Dirty air has to get from a robot's sweeping head to its dust bin. Design the pipe between them, 2,000 a year.

Datum: the ends of two bosses on the bin's front wall, y = 0, with y forward. The bosses are at x = ±49 on the pipe's axis and have 2.4 mm pilot holes. Between them the bin's opening is 78 x 22 mm, with a 3 mm foam gasket, 4 mm wide round a hole of 76 x 22 mm, on a face at y = -2. The head's opening is about 76 x 22 mm on the same axis, its face at y = 125, with the same gasket thickness and width. Squeeze each gasket to 2 mm.

The free section must be at least 1,600 mm² everywhere. There is a floor 16.5 mm below the axis and a circuit board 21 mm above it. From y = 10 on, wheel housings leave 92 mm of width. Grit, hair and lint pass through under light suction.

Lint catches on any step or seam, so the duct is one straight moulding. Polypropylene is cheap, slippery and tough, and suction is the only load, so 2 mm walls will do.

The core pulls out through the head's end, which needs a taper of 0.52 degrees. Over the length of 123 mm the bore shrinks from 78 x 24 mm at the head to 75.7 x 21.7 mm at the bin. The small end still has about 1,640 mm², just over the limit. The outside widens toward the head too, so two slides in the mould shape it and part above and below. Their seam is on the outside, where no lint passes.

At the bin a 2.5 mm flange, 107 x 31 mm, lands on the two bosses. They set the 2 mm gasket gap, so the screws can't crush the foam. A core pulled out through the bin's end would be simpler to mould, but would leave a bore of 78 x 24 mm here. The foam's edge would then stand 1 mm into the stream all round, and so would the bin's own edge above and below: lint would catch there. With the small end here, the bore ends about 0.1 mm inside the foam's hole on every side. At the head the plain end pushes on its gasket, 2 mm from the face. There the bore is 1 mm wider than the foam's hole on every side, but that step looks downstream, so lint blows past it. No screw is needed there, and the head comes off 2 mm forward and then down while the duct stays in place.

The part in FreeCAD (millimetres):

```python
"""Duct. The brief's y = 0 is y = 32 here, and the pipe's axis lies at x = 0, z = 45."""

import math
import FreeCAD as App
import Part
from FreeCAD import Vector

WALL = 2.5
CLEAR_D = 3.4
BIN_Y = (-80, 25)
PORT_OUT = 5
PORT_GAP = 2
DUCT_IN, DUCT_Z, DUCT_WALL, DUCT_SCREW_X, DUCT_END = (76, 22), 45, 2, 49, 155
DUCT_Y = BIN_Y[1] + PORT_OUT + PORT_GAP


def tan(degrees):
    return math.tan(math.radians(degrees))


def outline(w, h, r, y, grow=0.0):
    """A closed wire at y, w by h about the pipe's axis with corners of radius r, moved outward by grow."""
    r += grow
    x, z = w / 2 + grow - r, h / 2 + grow - r
    turns = []
    for cx, cz, middle in ((x, -z, -45), (x, z, 45), (-x, z, 135), (-x, -z, 225)):
        angles = [math.radians(middle + a) for a in (-45, 0, 45)]
        turns.append([Vector(cx + r * math.cos(a), y, DUCT_Z + cz + r * math.sin(a)) for a in angles])
    edges = []
    for turn, following in zip(turns, turns[1:] + turns[:1]):
        edges.append(Part.Arc(*turn).toShape())
        edges.append(Part.makeLine(turn[2], following[0]))
    return Part.Wire(edges)


def inlet_outline(y, grow):
    return outline(DUCT_IN[0] + 2, DUCT_IN[1] + 2, 4, y, grow)


def duct_form(inset):
    """Widest at the head, where the core pulls out, so that the bore ends inside the gasket's hole at the bin."""
    root, tip, grow = DUCT_END + inset, DUCT_Y - inset, DUCT_WALL - inset
    return Part.makeLoft([inlet_outline(root, grow), inlet_outline(tip, grow - (root - tip) * tan(0.52))], True, True)


flange = Part.Face(outline(2 * DUCT_SCREW_X + 9, DUCT_IN[1] + 9, 5, DUCT_Y)).extrude(Vector(0, WALL, 0))
duct = duct_form(0).fuse(flange).removeSplitter()
duct = duct.cut(duct_form(DUCT_WALL))
for x in (DUCT_SCREW_X, -DUCT_SCREW_X):
    duct = duct.cut(Part.makeCylinder(CLEAR_D / 2, WALL, Vector(x, DUCT_Y, DUCT_Z), Vector(0, 1, 0)))

result = duct.removeSplitter()
Part.show(result)
```
